- Encloses the motors and belts on a SCARA's outer arm. 600 a year; indoors, IP20.
- Datum: elbow axis, frame's rim z = 0, tool shaft at x 275.
- Frame's rim: R62.5 at the elbow, R66 round the tool shaft, flanks bulging between; wall 7.5 mm. M4 threads at x 221, y ±61.5 and x −5, y ±53, reached from above.
- Motors, 60 mm square: at x 0 to z 37, x 115 to z 107, x 190 to z 66.
- The Ø25 tool shaft passes through; its Ø40 collar comes down to z 59.
- A fixed connection panel, 70 mm wide and round (R35) at the rear, lies level at z 128 from x −45 to 98, then falls at 16.6° to x 162. It carries a conduit and takes all hand loads.
- The part must lift clear of the motors with panel and conduit in place.

The cover carries nothing, but it needs a turret, a window and deep screw channels in one shell. A thermoformed sheet would need these trimmed or added, so it is moulded in PC-ABS with a 3 mm wall.

Everything draws along the vertical. The die parts at the rim, the flanks lean in by 1.8° and the screw channels by 1°. These channels are open to the side and lead the driver straight down to a 3 mm floor over each thread.

The window leaves 1 mm round the panel, and about 2 mm at its front edge, so the cover lifts off over it and stays hanging on the conduit. The roof follows the panel's fall. The turret is Ø49 outside and Ø43 at its mouth, 1.5 mm clear of the collar all round. While the collar is up, 9 mm stays open beside the shaft: a finger fits in, and the collar would shear it at the mouth on its way down. So the robot must run only behind an interlocked guard, and hands must stay off the turret while the lift's brake is released.

At the rim the skin stands 4.5 mm in from the frame's edge, which puts its inner face in line with the frame's wall.

The part in FreeCAD (millimetres):

```python
"""Cover."""

import math
import FreeCAD as App
import Part
from FreeCAD import Vector


def polar(r, angle):
    return (r * math.cos(math.radians(angle)), r * math.sin(math.radians(angle)))


def both_sides(*spots):
    return [(x, side * y) for x, y in spots for side in (1, -1)]


def slope(angle):
    return math.tan(math.radians(angle))


OUTER_LENGTH = 275
QUILL_AT = (OUTER_LENGTH, 0)
COVER_H = 128
CLEAR = {2.5: 2.9, 3: 3.4, 4: 4.5, 5: 5.5, 6: 6.6, 12: 12.5}
TAIL_R = 62.5
NOSE_R = 66
FLANK_R = 1400
COVER_SCREWS = both_sides((221, 61.5), (-5, 53))
COVER_STEP, COVER_WALL, COVER_EDGE, COVER_DRAFT = 4.5, 3, 4.5, 1.8
RIDGE_X, COVER_FALL = 98, 16.6  # the roof falls from here toward the nose
CREASE = (RIDGE_X, 63.5, 90)  # where the two bevels and the flank meet
BEVEL_LEAN, BEVEL_YAW = 19, (4, -4.3)  # from upright; in plan, behind and before the ridge
TURRET_R, TURRET_H, TURRET_NECK, TURRET_FLARE = 24.5, 112, 15, 15
TURRET_LEDGE, TURRET_LEDGE_WALL, TURRET_TAPER = 1.5, 2.5, 0.5  # the step from the flare to the neck, the wall under it, and the neck's draft
RECESS_R, RECESS_DRAFT = 5.2, 1
TURRET_BLEND, CHANNEL_BLEND, STEP_BLEND = 1.5, 1.4, 1  # inside corners: at the turret's foot, behind the screw channels, and at their floors and the neck's step
PORT_X = (-45, 165)
PORT_W = 70
PORT_T = 2
PORT_CORNER = 6
PORT_GAP = 1  # the plate lies flush in a window, so that the cover lifts off over it and along the conduit


def rod(d, z0, z1, at=((0, 0),)):
    """Upright cylinders between two heights."""
    return [Part.makeCylinder(d / 2, abs(z1 - z0), Vector(x, y, min(z0, z1))) for x, y in at]


def line(a, b):
    return Part.LineSegment(Vector(*a), Vector(*b)).toShape()


def arc(a, b, c):
    return Part.Arc(Vector(*a), Vector(*b), Vector(*c)).toShape()


def section(corners):
    """A half section to revolve about Z."""
    points = [Vector(r, 0, z) for r, z in corners]
    return Part.Face(Part.makePolygon(points + points[:1]))


def edges_at(part, z):
    return [e for e in part.Edges if not e.Degenerated and all(abs(p.z - z) < 1e-3 for p in e.discretize(4))]


def new_edges(shape, *parts):
    """The edges of a shape that none of its parts had: where the parts meet."""
    old = Part.Compound([e for part in parts for e in part.Edges if not e.Degenerated])
    found = []
    for e in shape.Edges:
        if e.Degenerated:
            continue
        middle = Part.Vertex(e.valueAt((e.FirstParameter + e.LastParameter) / 2))
        if middle.distToShape(old)[0] > 1e-3:
            found.append(e)
    return found


def trimmed(shape, place, drop=0):
    """What lies below a plane, or below its parallel a drop further down."""
    block = Part.makeBox(1000, 1000, 1000, Vector(-500, -500, -drop))
    return shape.cut(block.transformed(place.toMatrix()))


def drafted(plan, z0, z1, draft):
    """A plan, given as a function of its growth, drawn from z0 to z1, narrowing by the draft."""
    start = plan(0).translated(Vector(0, 0, z0))
    end = plan(-abs(z1 - z0) * slope(draft)).translated(Vector(0, 0, z1))
    return Part.makeLoft([start, end], True, True)


def d_plan(r, rear, corner):
    """Round toward -x, square toward +x."""
    k = corner * (1 - math.sqrt(0.5))
    return Part.Wire([
        arc((0, r), (-r, 0), (0, -r)),
        line((0, -r), (rear - corner, -r)),
        arc((rear - corner, -r), (rear - k, k - r), (rear, corner - r)),
        line((rear, corner - r), (rear, r - corner)),
        arc((rear, r - corner), (rear - k, r - k), (rear - corner, r)),
        line((rear - corner, r), (0, r)),
    ])


def slot_plan(x, y, r):
    """A slot from a screw out through the flank."""
    side = math.copysign(1, y)
    far = y + side * 20
    return Part.Wire([
        arc((x - r, y), (x, y - side * r), (x + r, y)),
        line((x + r, y), (x + r, far)),
        arc((x + r, far), (x, far + side * r), (x - r, far)),
        line((x - r, far), (x - r, y)),
    ])


def outer_plan(grow=0):
    """Round at the elbow and at the quill, with bulging flanks tangent to both."""
    a, b = FLANK_R - TAIL_R, FLANK_R - NOSE_R
    along = (a * a - b * b + OUTER_LENGTH**2) / (2 * OUTER_LENGTH)
    centre = Vector(along, -math.sqrt(a * a - along * along), 0)
    tail, nose = (centre + (Vector(*end) - centre).normalize() * (FLANK_R + grow) for end in ((0, 0), QUILL_AT))
    bulge = centre.y + FLANK_R + grow
    return Part.Wire([
        arc((tail.x, tail.y), (-TAIL_R - grow, 0), (tail.x, -tail.y)),
        arc((tail.x, -tail.y), (along, -bulge), (nose.x, -nose.y)),
        arc((nose.x, -nose.y), (OUTER_LENGTH + NOSE_R + grow, 0), (nose.x, nose.y)),
        arc((nose.x, nose.y), (along, bulge), (tail.x, tail.y)),
    ])


ROOF = App.Placement(Vector(RIDGE_X, 0, COVER_H), App.Rotation(Vector(0, 1, 0), COVER_FALL))  # the sloping roof, from the ridge
RIM = App.Placement(Vector(0, 0, 0), App.Rotation(Vector(1, 0, 0), 180))  # facing down
PORT_CENTRE = PORT_X[0] + PORT_W / 2  # of the port plate's round end


def cover_hull():
    """Flanks, roof and bevelled shoulders, one edge radius under the skin, and run out below the rim."""
    lean, below = math.radians(BEVEL_LEAN), 10
    foot = below * slope(COVER_DRAFT) - COVER_STEP - COVER_EDGE
    hull = drafted(lambda grow: outer_plan(foot + grow), -below, COVER_H - COVER_EDGE, COVER_DRAFT)
    hull = trimmed(hull, ROOF, COVER_EDGE)
    for x, y in both_sides(CREASE[:2]):
        for yaw in BEVEL_YAW:
            normal = Vector(*polar(math.cos(lean), math.copysign(90 + yaw, y)), math.sin(lean))
            bevel = App.Placement(Vector(x, y, CREASE[2]), App.Rotation(Vector(0, 0, 1), normal))
            hull = trimmed(hull, bevel, COVER_EDGE)
    return hull.Solids[0]


def turret(wall):
    neck, root, r = TURRET_H - TURRET_NECK, 58, TURRET_R - wall
    step, neck_r = neck - min(wall, TURRET_LEDGE_WALL), r + TURRET_TAPER
    flare = [(neck_r + TURRET_LEDGE + (neck - z) * slope(TURRET_FLARE), z) for z in (root, step)]
    profile = section([(0, root), *flare, (neck_r, step), (r, TURRET_H), (0, TURRET_H)])
    cone = profile.revolve(Vector(0, 0, 0), Vector(0, 0, 1), 360)
    ledge = sorted(edges_at(cone, step), key=lambda e: e.Curve.Radius)
    cone = cone.makeFillet(STEP_BLEND, [ledge[-1] if wall else ledge[0]])
    return cone.translated(Vector(*QUILL_AT))


def screw_recesses(wall):
    """Channels in the flanks, open to the side, that lead the driver to the screws."""
    floor, top = COVER_WALL - 2 * wall, COVER_H + 1
    mouth_r = RECESS_R + wall + (top - COVER_WALL) * slope(RECESS_DRAFT)
    channels = [drafted(lambda grow: slot_plan(x, y, mouth_r + grow), top, floor, RECESS_DRAFT) for x, y in COVER_SCREWS]
    return channels if wall else [channel.makeFillet(STEP_BLEND, edges_at(channel, floor)) for channel in channels]


def cover_skin(hull):
    shell = trimmed(hull.makeOffsetShape(COVER_EDGE, 1e-4, inter=True), RIM)
    tower = turret(0)
    skin = shell.fuse(tower)
    skin = skin.makeFillet(TURRET_BLEND, new_edges(skin, shell, tower))
    return skin.cut(screw_recesses(0))


def cover_room(hull):
    """All that the mould's core forms: the room, the turret's bore, the window and the screw holes."""
    depth, front = 28, RIDGE_X + (PORT_X[1] - RIDGE_X) * math.cos(math.radians(COVER_FALL)) + PORT_T / 2
    grow = PORT_GAP + depth * slope(RECESS_DRAFT)

    inside = trimmed(hull.makeOffsetShape(COVER_EDGE - COVER_WALL, 1e-4, inter=True), RIM)
    bore = turret(COVER_WALL)
    room = inside.fuse(bore)
    room = room.makeFillet(TURRET_BLEND + COVER_WALL, new_edges(room, inside, bore))

    channels = screw_recesses(COVER_WALL)
    whole = room
    room = whole.cut(channels)
    room = room.makeFillet(CHANNEL_BLEND, [e for e in new_edges(room, whole, *channels) if e.CenterOfMass.z > 1])

    half, rear = PORT_W / 2 + grow, front - PORT_CENTRE + grow
    window = drafted(lambda more: d_plan(half + more, rear + more, PORT_CORNER + more), COVER_H - depth, COVER_H, RECESS_DRAFT)
    window = trimmed(window.translated(Vector(PORT_CENTRE, 0, 0)), ROOF)
    return room.multiFuse([window] + rod(CLEAR[4], 0, COVER_WALL, COVER_SCREWS))


hull = cover_hull()
cover = cover_skin(hull).cut(cover_room(hull))

result = cover
Part.show(result)
```
